- Guides a stainless pole, 30 mm square with 2.4 mm corners, that slides about 400 mm lengthwise each time a net is raised or packed.
- Datum: the top of the steel bracket it sits on.
- Spread, the pole leans 30° from upright and rests here; this part sets that angle. Packed, it leans 14°.
- The bracket has two M5 threads, 48 mm apart, in line square to the lean, and an opening for the pole, 42 mm along the lean × 33.5 mm across, whose middle lies 4.5 mm from the line of the threads, toward the pole's foot.
- Stock tube strays by 0.3 mm.
- Load: 500 N from the pole, square to its length.
- No lubrication, indoor dust, and no scratches on the polished tube.
- 1,200 a year.

A polished tube that slides dry calls for a plastic guide. Acetal slides well on stainless steel without grease and machines cleanly.

The blank is laser-cut from 12 mm plate, 64 × 62 mm with 20 mm corners, and drilled 5.5 mm for two screws 48 mm apart. The slot is then milled at 30°, parallel to the spread pole. The pole so lies flat on the slot's wall instead of on an edge: 500 N over 25 × 13.9 mm is 1.4 MPa, which is light for acetal.

The slot is 31.5 mm square for a 30 mm tube. The 1.5 mm covers the tube's spread and lets the pole stand up to 14° when packed. Its corners have a 3 mm radius, for the cutter.

Across, the slot leaves 5.5 mm to each screw hole. Along the lean, where the pole pushes, at least 10 mm of wall remains at both faces.

The model, in CadQuery:

```python
"""Front block."""

import cadquery as cq

CLEAR = {3: 3.4, 4: 4.5, 5: 5.5, 6: 6.6, 8: 9, 10: 11}  # clearance holes, by thread


def grid(xs, ys, about=(0, 0)):
    return [(about[0] + x, about[1] + y) for x in xs for y in ys]


def both(v):
    return v, -v


BLOCK = (64, 62, 12)
BLOCK_SCREWS = grid([0], both(24))
POLES = {"front": dict(foot=(118, 222, 900), bearing=-48, lean=30, pushed=(0, 0)), "rear": dict(foot=(114, 272, 940), bearing=21, lean=22.5, pushed=(70, 190))}
POLE_SLOT = 31.5
POLE_SLOT_R = 3


def block_seat(pole):
    """A block's underside, seen from the middle of its slot with z along the pole."""
    lean = cq.Location((0, 0, 0), (0, 1, 0), -POLES[pole]["lean"])
    return cq.Plane(lean * cq.Location((0, 0, -BLOCK[2] / 2)))


def block_plate(pole):
    outline = (
        cq.Sketch()
        .rect(*BLOCK[:2])
        .vertices()
        .fillet(20)
        .reset()
        .push(BLOCK_SCREWS)
        .circle(CLEAR[5] / 2, mode="s")
    )
    return cq.Workplane(block_seat(pole)).placeSketch(outline).extrude(BLOCK[2])


pole = "front"

slot = (
    cq.Workplane("XY")
    .box(POLE_SLOT, POLE_SLOT, 2 * POLE_SLOT)
    .edges("|Z")
    .fillet(POLE_SLOT_R)
)
block = block_plate(pole).cut(slot)

result = block
```
